Needed: the first reduction gear of a micro servo, 100,000 a year. It takes the drive from the motor and passes it to a slower wheel, turning freely on a fixed 0.78 mm pin at up to 7,500 rpm in grease.

Heights start at the deck's thrust face; an upper thrust face lies at 1.88 mm.

- Input: 9-tooth pinion, module 0.15 mm, shift +0.35, 3.395 mm away, teeth from 0.84 to 2.04 mm. Reduce by 4 : 1.
- Output: 42-tooth wheel, module 0.15 mm, shift −0.25, 4.22 mm away on the opposite side, face from 0.04 to 0.79 mm, tip radius 3.3 mm. Reduce by 3 : 1.
- Above that wheel stands its own pinion, of 1.25 mm tip radius.
- Higher on the same axis turns another wheel, of 3.19 mm tip radius, with its underside at 2.09 mm.
- All teeth have a 25° pressure angle; both centres include 0.02 mm for backlash.
- Stall torque on this gear: 1.3 mN·m.

The two ratios call for a 36-tooth wheel and a 14-tooth pinion. The driven wheel reaches to within 1 mm of this pin, so my wheel has to pass above it: the pinion goes below and the wheel on top, with 0.25 mm between the overlapping wheels. At 5.7 mm across, the wheel also clears the neighbour's upper pinion by 0.13 mm.

Acetal is light and slides well on steel. The gear is short, 1.8 mm, so it is moulded with its finished 0.8 mm bore. That gives 0.02 mm of play on the pin, and 0.04 mm of float remains at each end.

The wheel's face is 0.8 mm; its load is only about 1.3 / 2.7 = 0.5 N. Three shallow dimples in its upper face take the gate stubs, which would otherwise stand proud toward the wheel that passes 0.25 mm above.

The model, in CadQuery:

```python
"""Gear 1. Its lower end is z = 0, which lies 0.04 mm above the deck's thrust face."""

from math import acos, cos, degrees, pi, radians, sin, tan
import cadquery as cq

LEAD_IN = 0.1

PRESSURE_ANGLE = 25
# count, module, shift, tip, foot
WHEEL_1 = (36, 0.15, -0.35, 0.95, 0.95)
PINION_1 = (14, 0.15, 0.25, 1.3, 0.7)
FACE_1 = 0.8
FACE_2 = 0.75
LAYER_GAP = 0.25
GATES, DIMPLE_D, DIMPLE_DEPTH, GATE_ORBIT = 3, 0.8, 0.1, 1.8  # the gates' stubs lie sunk in the wheel's upper face

PIN_BORE = 0.8


def polar(radius, angle):
    return radius * cos(radians(angle)), radius * sin(radians(angle))


def toothed(teeth, tooth_at):
    """An involute spur outline with full round roots, and a tooth centred on the angle tooth_at."""
    count, module, shift, tip, foot = teeth
    pressure, pitch_r = radians(PRESSURE_ANGLE), module * count / 2
    base_r, foot_r, tip_r = pitch_r * cos(pressure), pitch_r - module * foot, pitch_r + module * tip

    def roll(radius):
        return acos(min(base_r / radius, 1))

    def half_angle(radius):
        return degrees((pi / 2 + 2 * shift * tan(pressure)) / count + tan(pressure) - pressure - tan(roll(radius)) + roll(radius))

    half_gap = radians(180 / count - half_angle(foot_r))
    lean = half_gap + roll(foot_r)
    root_r = foot_r * (cos(half_gap) - sin(half_gap) * (1 - sin(lean)) / cos(lean))
    radii = [foot_r + (tip_r - foot_r) * k / 5 for k in range(6)]

    outline = cq.Workplane("XY").moveTo(*polar(foot_r, tooth_at - half_angle(foot_r)))
    for k in range(count):
        middle = tooth_at + k * 360 / count
        rising = [polar(r, middle - half_angle(r)) for r in radii]
        falling = [polar(r, middle + half_angle(r)) for r in reversed(radii)]
        outline = (
            outline.spline(rising[1:], includeCurrent=True)
            .threePointArc(polar(tip_r, middle), falling[0])
            .spline(falling[1:], includeCurrent=True)
            .threePointArc(
                polar(root_r, middle + 180 / count),
                polar(foot_r, middle + 360 / count - half_angle(foot_r)),
            )
        )
    return outline.close()


def gap_at(teeth, angle):
    return toothed(teeth, angle + 180 / teeth[0])


def bore(diameter, depth):
    """A hole with a lead-in at its mouth, which is z = 0."""
    radius = diameter / 2
    return (
        cq.Workplane("XZ")
        .polyline([(0, 0), (radius + LEAD_IN, 0), (radius, LEAD_IN), (radius, depth), (0, depth)])
        .close()
        .revolve(360, (0, 0, 0), (0, 1, 0))
    )


lower_face = FACE_2 + LAYER_GAP
back = lower_face + FACE_1

pinion = gap_at(PINION_1, 180).extrude(lower_face)
wheel = toothed(WHEEL_1, 0).extrude(FACE_1).translate((0, 0, lower_face))

dimples = (
    cq.Workplane("XY", origin=(0, 0, back))
    .polarArray(GATE_ORBIT, 0, 360, GATES)
    .circle(DIMPLE_D / 2)
    .extrude(-DIMPLE_DEPTH)
)

result = pinion.union(wheel).cut(bore(PIN_BORE, back)).cut(dimples)
```
